- Closes the underside of a rolling toy robot and carries its running gear. 100,000 a year, indoors.
- Datum: floor z 0, x rearward from the body seam, y from the middle.
- Swivelling drum: 36 mm across, axis x -16, rim z 4.6, 5 mm journal upward; its 9 mm thrust washer bears at z 21.
- Rear axle: 2 mm, x 18.5, z 9; 18 mm wheels start at y ±21.
- Gearbox: sits at z 22.6, screwed at (-1, ±16.2); open 8.5 mm wide round the drum axis.
- Centring lever: 3.1 mm bore at (-37.5, 10), z 15.6 to 22.3. Its 20.5 mm arm, with a 6.4 mm roller under its end, swings 44 to 68 degrees from rearward toward -y, above z 18.
- Lever spring: 5.5 mm across, from (-44, 10.6, 18.3) to y 22.6, 4.5 to 6 N.
- Shells: inside x -53.3 to 30.3, y ±27.6, with a cleft between the toes back to x -43. They bear down at z 9.55, ahead of x -48.6 and behind x 27. Their floor reaches under the plate, up to z 7.6, ahead of x -48 and behind x 28.
- A 110 N press on the robot passes through. It must not tip forward.

Drum, axle, lever and gearbox must keep their places to each other, so one ABS moulding holds them all. A 1.6 mm plate fills the shells' outline with 0.15 mm to spare.

The drum turns in a 37 mm well with a 5.2 mm bearing in its roof. If the whole 110 N came on the washer, the 37 mm² that bear round the bearing's 5.8 mm mouth would press with 3.0 MPa.

The rear axle lies under a hump that runs to y ±20.8, close to the wheels, and over four keels 1.4 mm thick. The load goes up into the hump; the keels keep the axle from dropping out and stiffen the plate. The mould parts at axle height and reaches the keels through small windows in the hump, which saves slides.

Posts under the gearbox take its screws. A 3 mm pin carries the lever, and a cheeked wall seats the spring. Two toe pegs end at z 1, so a forward tilt stops early.

The part in build123d (millimetres):

```python
"""Floor plate."""

import math
from build123d import *

WALL = 1.7
DRAFT, PIN_DRAFT = 1, 0.6
PILOT = 1.8
BOSS = 4.6
BASE_Z, BASE_W = 5, 29.3
TOE_PLAN = [(-55, -28.3, 10), (-55, -4.5, 11), (-45, -2.4)]
RUN_FIT = 2.1
MAIN_X = -16
DRUM_R = 18
DRUM_Z1 = 18.2
JOURNAL = 5
WASHER_T = 1
WASHER_Z = 20
FLOOR_Z0, FLOOR_Z1, WELL_CEILING, WELL_TOP = 7.8, 9.4, WASHER_Z + WASHER_T, 22.6
REAR_X, REAR_R, REAR_Y, KEEL_Y, KEEL_T = 18.5, 9, 21, (5.5, 16.2), 1.4
TOE_PEG = (-42.5, 24)
BOX_EAR = (-1, 16.2)
HEART_LOW = 8
PIVOT, PIVOT_D, CENTRING_ARM, CENTRING_TAIL, ARM_Z0, ARM_Z1 = (-37.5, 10), 3, 20.5, 6.5, WELL_CEILING + 0.1, WELL_TOP - 0.3
RETURN_D = 5.5
RETURN_FITTED = 12
RETURN_AT = (PIVOT[0] - CENTRING_TAIL, PIVOT[1] + 0.6, 18.3)
UNIT = {"x": Vector(1, 0, 0), "y": Vector(0, 1, 0), "z": Vector(0, 0, 1)}
PLANES = {"x": Plane.YZ, "y": Plane.XZ, "z": Plane.XY}


def cos(degrees):
    return math.cos(math.radians(degrees))


def tan(degrees):
    return math.tan(math.radians(degrees))


def rect(u0, u1, v0, v1, r=0):
    return [(u0, v0, r), (u1, v0, r), (u1, v1, r), (u0, v1, r)]


def both(half):
    """An outline from its half: each point and its mirror image across the first axis."""
    return [*half, *[(p[0], -p[1], *p[2:]) for p in reversed(half)]]


def across(half):
    """An outline from its half: each point and its mirror image across the second axis."""
    return [*half, *[(-p[0], *p[1:]) for p in reversed(half)]]


def corners(points):
    """Each corner with its radius and the directions of the edges into it and out of it."""
    spots = [Vector(p[0], p[1]) for p in points]
    for k, p in enumerate(points):
        yield spots[k], p[2] if len(p) > 2 else 0, (spots[k] - spots[k - 1]).normalized(), (spots[(k + 1) % len(spots)] - spots[k]).normalized()


def winding(points):
    return math.copysign(1, sum(a[0] * b[1] - a[1] * b[0] for a, b in zip(points, [*points[1:], points[0]])))


def inset(points, wall):
    """The outline moved inward by wall."""
    out, turn = [], winding(points)
    for spot, r, into, away in corners(points):
        moved = spot + UNIT["z"].cross(into + away) * (turn * wall / (1 + into.dot(away)))
        left = r and r - wall * math.copysign(1, turn * into.cross(away).Z)
        out.append((moved.X, moved.Y, left if left > 0.4 else 0))
    return out


def outline(points):
    """A face from corner points; a third number rounds that corner."""
    ends, edges = [], []
    for spot, r, into, away in corners(points if winding(points) > 0 else points[::-1]):
        half = into.get_angle(away) / 2
        ends.append((spot - into * r * tan(half), spot + (away - into).normalized() * r * (1 / cos(half) - 1) if r else None, spot + away * r * tan(half)))
    for before, (first, middle, last) in zip([ends[-1], *ends], ends):
        if (first - before[2]).length > 1e-6:
            edges.append(Edge.make_line(before[2], first))
        elif edges:
            first = edges.pop() @ 0  # corners whose arcs meet lie on one circle
        if middle is not None:
            edges.append(Edge.make_three_point_arc(first, middle, last))
    return Face(Wire(edges))


def plane_at(axis, level):
    return Plane(UNIT[axis] * level, PLANES[axis].x_dir, PLANES[axis].z_dir)


def pad(axis, points, start, end, angle=DRAFT, edge=0):
    """A sketch square to axis, extruded from start to end, narrowing by the draft angle, its far edge rounded."""
    way = UNIT[axis] * math.copysign(1, end - start)
    with BuildPart() as feature:
        extrude(plane_at(axis, start) * (points if isinstance(points, Face) else outline(points)), abs(end - start), dir=way)
        if angle:
            draft(feature.faces().sort_by(Axis((0, 0, 0), way))[1:-1], Plane(UNIT[axis] * start, z_dir=way), angle)
        if edge:
            fillet(feature.faces().sort_by(Axis((0, 0, 0), way))[-1].edges(), edge)
    return feature.part.solid()


def post(axis, centre, d, start, end, angle=PIN_DRAFT):
    """A boss, pin or hole: d across at start, narrowing toward end by the draft angle."""
    seat = Plane(plane_at(axis, start).from_local_coords(centre), z_dir=UNIT[axis] * math.copysign(1, end - start))
    length = abs(end - start)
    return Solid.make_cone(d / 2, d / 2 - length * tan(angle), length, seat) if angle else Solid.make_cylinder(d / 2, length, seat)


def turned(axis, centre, points):
    """A half section of (place along the axis, radius) revolved about that axis."""
    origin, radial = plane_at(axis, 0).from_local_coords(centre), PLANES[axis].y_dir
    with BuildPart() as feature:
        revolve(Plane(origin, UNIT[axis], UNIT[axis].cross(radial)) * outline(points), Axis(origin, UNIT[axis]))
    return feature.part.solid()


def pair(*solids):
    """The features and their mirror images on the robot's other side."""
    return [*solids, *[s.mirror(Plane.XZ) for s in solids]]


def base_plan(wall):
    """The base seen from above, inside the wall."""
    return inset(both([(32, -BASE_W + 32 * tan(DRAFT)), (0, -BASE_W), *TOE_PLAN]), wall)


def bore_section(d, start, end):
    """A plain bore with a lead-in at its start."""
    way = math.copysign(1, end - start)
    return [(start, 0), (start, d / 2 + 0.3), (start + 0.3 * way, d / 2), (end, d / 2), (end, 0)]


def turret_well():
    return post("z", (MAIN_X, 0), 2 * DRUM_R + 1, FLOOR_Z0, WELL_CEILING, DRAFT)


def lever_bearing(radius):
    """Which way the centring lever points while its roller stands that far from the turret's axis."""
    span = Vector(MAIN_X, 0) - Vector(PIVOT)
    return math.degrees(math.atan2(span.Y, span.X) - math.acos((span.length ** 2 + CENTRING_ARM ** 2 - radius ** 2) / (2 * span.length * CENTRING_ARM)))


LEVER_REST = lever_bearing(HEART_LOW)


def spring_seat(y, way):
    """Seen from above: a wall at y for an end of the centring spring, with a cheek on each side of it."""
    r = RETURN_D / 2 + 0.15
    return [(RETURN_AT[0] + x, y + way * v) for x, v in across([(r + 1.1, -1.2), (r + 1.1, 2), (r, 2), (r, 0)])]


def lever_room():
    """Where the top of the well is cut away for the centring lever and its roller."""
    return Pos(*PIVOT) * Rot(0, 0, LEVER_REST) * pad("z", rect(3.2, CENTRING_ARM + 2.6, -16, 2.3), DRUM_Z1 - 0.3, WELL_TOP + 1, -DRAFT)


def axle_groove():
    return Pos(REAR_X, 0, 0) * pad("y", across([(RUN_FIT / 2 + 0.05, FLOOR_Z0 - 1), (RUN_FIT / 2, REAR_R + RUN_FIT / 2, 1)]), -25, 25, 0)


def keel_windows():
    """Openings in the hump, through which the cavity forms the keels under the axle."""
    return pair(*[pad("z", rect(REAR_X - 1.15, REAR_X + 1.15, y - KEEL_T / 2 - 0.1, y + KEEL_T / 2 + 0.1), REAR_R - RUN_FIT / 2, 14, -2) for y in KEEL_Y])


half, (x, y, z) = KEEL_T / 2, RETURN_AT
hump = [(REAR_X + u, *v) for u, *v in across([(3.2, FLOOR_Z1), (2.5, REAR_R + 2.7, 1.5)])]
inner, outer = [math.sqrt((DRUM_R + 0.7) ** 2 - (at - half) ** 2) for at in KEEL_Y]
runs = [(MAIN_X + inner, REAR_X + REAR_R, KEEL_Y[0]), (MAIN_X + outer, REAR_X + REAR_R, KEEL_Y[1]), (-47, MAIN_X - outer, KEEL_Y[1])]
keels = [pad("z", rect(start, end, at - half, at + half), REAR_R - RUN_FIT / 2, BASE_Z) for start, end, at in runs]
gusset = pad("y", [(BOX_EAR[0], FLOOR_Z1), (REAR_X - 2, FLOOR_Z1), (REAR_X - 2, 11.2), (BOX_EAR[0], 17)], 0, 20, 0) & pad("z", rect(-5, 20, KEEL_Y[1] - half, KEEL_Y[1] + half), FLOOR_Z1, 18)
with BuildPart() as plate:
    add(pad("z", base_plan(WALL + 0.15), FLOOR_Z0, FLOOR_Z1, 0))
    add(pair(pad("z", rect(REAR_X - 10, REAR_X + 10, REAR_Y - 0.2, 35), 0, 20, 0)), mode=Mode.SUBTRACT)
    # The rear axle lies under a hump and over four keels, which together carry the heel
    add(pad("y", hump, 0.2 - REAR_Y, REAR_Y - 0.2, 0) & pad("z", rect(0, 40, 0.2 - REAR_Y, REAR_Y - 0.2), FLOOR_Z1, 13))
    add(axle_groove(), mode=Mode.SUBTRACT)
    add(pair(gusset, *keels))
    add([post("z", (MAIN_X, 0), 2 * DRUM_R + 4.2, FLOOR_Z1, WELL_TOP, DRAFT), post("z", (MAIN_X, 0), 8.4, WELL_TOP, WELL_TOP + 1.4, 0)])
    add(pair(post("z", BOX_EAR, BOSS + 0.4, WELL_TOP, FLOOR_Z1, -PIN_DRAFT), turned("z", TOE_PEG, [(1, 0), (1, 1.5, 0.5), (BASE_Z, 1.65), (BASE_Z + 1, 2.05), (FLOOR_Z0, 2.1), (FLOOR_Z0, 0)])))
    # Pivot of the centring lever, and bed and seat of its spring
    add([post("z", PIVOT, PIVOT_D + 1.6, z - RETURN_D / 2, FLOOR_Z1, -PIN_DRAFT), post("z", PIVOT, PIVOT_D, z - RETURN_D / 2, ARM_Z1),
         pad("z", rect(x - half, x + half, y + 3, y + RETURN_FITTED + 0.5), FLOOR_Z1, z - RETURN_D / 2 - 0.05, PIN_DRAFT),
         pad("z", spring_seat(y + RETURN_FITTED + 0.05, -1), ARM_Z0, FLOOR_Z1, -PIN_DRAFT)])
    add([turret_well(), lever_room(), *keel_windows(), turned("z", (MAIN_X, 0), bore_section(JOURNAL + 0.2, WELL_CEILING, WELL_TOP + 2)),
         *pair(post("z", BOX_EAR, PILOT + 0.06, WELL_TOP, FLOOR_Z1 + 2)), post("z", PIVOT, 2, FLOOR_Z0, z - RETURN_D / 2 - 1.2)], mode=Mode.SUBTRACT)

result = plate.part
```
